This part spreads vacuum over a foam pad that lifts cartons. It hangs at the end of a robot arm, so each gram takes payload.

All positions are from its centre.

- Above: a flat cover, 230 x 130 mm, with ten M4 clearance holes: at x ±109.5 and ±36.5 with y ±59.5, and at x ±109.5 with y 0. M4 x 12 screws reach 6 mm below it. The ejector draws through the cover at x 62. Four screw heads on a 50 mm circle hang 7 mm below the cover.
- An O-ring, 190 x 2 mm, is stocked for the joint.
- Below: a glued foam pad of the same outline, with 14 mm holes, 9 x 5 at 22 mm pitch.
- Vacuum 0.6 bar; the ejector draws 140 l/min. With nine holes uncovered, the leak must stay under half of that.
- 1000 a year.

An open hole must leak little, so each of the 45 foam holes gets its own 0.8 mm orifice. Its 0.5 mm² passes about 5 l/min, and nine open ones take 45 of the 140 l/min.

The body is a tray milled from 6061 plate, 17 mm high. A 200 x 100 mm chamber, 13 mm deep, feeds all orifices and brings the mass to about 0.67 kg, half that of a solid block. The floor is 4 mm, five diameters for the fine drill. If the full 0.6 bar acted on it, bending would reach about 0.5 x 0.06 x 100² / 4² = 19 MPa.

The 15 mm rim holds two things side by side: M4 threads 5.5 mm from the edge, and inside them a groove 3 mm wide and 1.5 mm deep for the O-ring. The screws are outside the seal, so their threads cannot leak.

CAD program (FreeCAD, mm):

```python
"""Gripper body."""

import FreeCAD as App
import Part
from FreeCAD import Vector

PITCH = {3: 0.5, 4: 0.7, 5: 0.8, 6: 1, 8: 1.25, 10: 1.5, 12: 1.75, 16: 2}
GRIPPER = (230, 130)
GRIPPER_CORNER = 6
GRIPPER_BODY = 17
GRIPPER_RIM = 15
GRIPPER_FLOOR = 4
SUCTION_GRID = (9, 5)
SUCTION_PITCH = 22
ORIFICE = 0.8
GRIPPER_SCREW_INSET = 5.5
SEAL_INSET = 11.5
SEAL_CORNER = 12.5
O_RING_GROOVE = (3, 1.5)
UP = Vector(0, 0, 1)
DOWN = Vector(0, 0, -1)


def rounded_rectangle(length, width, corner, z=0):
    x, y = length / 2, width / 2
    i, k = x - corner, y - corner
    return Part.Face(Part.Wire([
        Part.makeLine(Vector(-i, -y, z), Vector(i, -y, z)),
        Part.makeCircle(corner, Vector(i, -k, z), UP, 270, 360),
        Part.makeLine(Vector(x, -k, z), Vector(x, k, z)),
        Part.makeCircle(corner, Vector(i, k, z), UP, 0, 90),
        Part.makeLine(Vector(i, y, z), Vector(-i, y, z)),
        Part.makeCircle(corner, Vector(-i, k, z), UP, 90, 180),
        Part.makeLine(Vector(-x, k, z), Vector(-x, -k, z)),
        Part.makeCircle(corner, Vector(-i, -k, z), UP, 180, 270),
    ]))


def tapped(places, d, depth):
    """Each place lies on the face. A tapped hole's depth is its thread's."""
    holes = []
    for p in places:
        thread = Part.makeCylinder(d / 2, depth, p, DOWN)
        core = Part.makeCylinder((d - PITCH[d]) / 2, depth + 2.5 * PITCH[d], p, DOWN)
        holes.append(thread.fuse(core))
    return holes


def corners_of(dx, dy, z=0):
    return [Vector(i * dx / 2, k * dy / 2, z) for i in ((-1, 1) if dx else (0,)) for k in ((-1, 1) if dy else (0,))]


def gripper_screws(z):
    dx, dy = (side - 2 * GRIPPER_SCREW_INSET for side in GRIPPER)
    return corners_of(dx, dy, z) + corners_of(dx / 3, dy, z) + corners_of(dx, 0, z)


def suction_holes(z):
    nx, ny = SUCTION_GRID
    return [Vector((i - (nx - 1) / 2) * SUCTION_PITCH, (k - (ny - 1) / 2) * SUCTION_PITCH, z)
            for i in range(nx) for k in range(ny)]


def gripper_body_holes():
    suction = [Part.makeCylinder(ORIFICE / 2, GRIPPER_FLOOR, p, UP) for p in suction_holes(0)]
    return tapped(gripper_screws(GRIPPER_BODY), 4, 8) + suction


def vacuum_chamber():
    return rounded_rectangle(GRIPPER[0] - 2 * GRIPPER_RIM, GRIPPER[1] - 2 * GRIPPER_RIM, 9, GRIPPER_FLOOR)


def seal_line(outward=0.0):
    """The middle of the O-ring's groove round the chamber, or a line beside it."""
    length, width = (side - 2 * (SEAL_INSET - outward) for side in GRIPPER)
    return rounded_rectangle(length, width, SEAL_CORNER + outward, GRIPPER_BODY)


width, depth = O_RING_GROOVE
body = rounded_rectangle(*GRIPPER, GRIPPER_CORNER).extrude(Vector(0, 0, GRIPPER_BODY))
body = body.cut(vacuum_chamber().extrude(Vector(0, 0, GRIPPER_BODY)))
groove = seal_line(width / 2).extrude(DOWN * depth).cut(seal_line(-width / 2).extrude(DOWN * depth))
body = body.cut(groove)
for hole in gripper_body_holes():
    body = body.cut(hole)

result = body.removeSplitter()
Part.show(result)
```
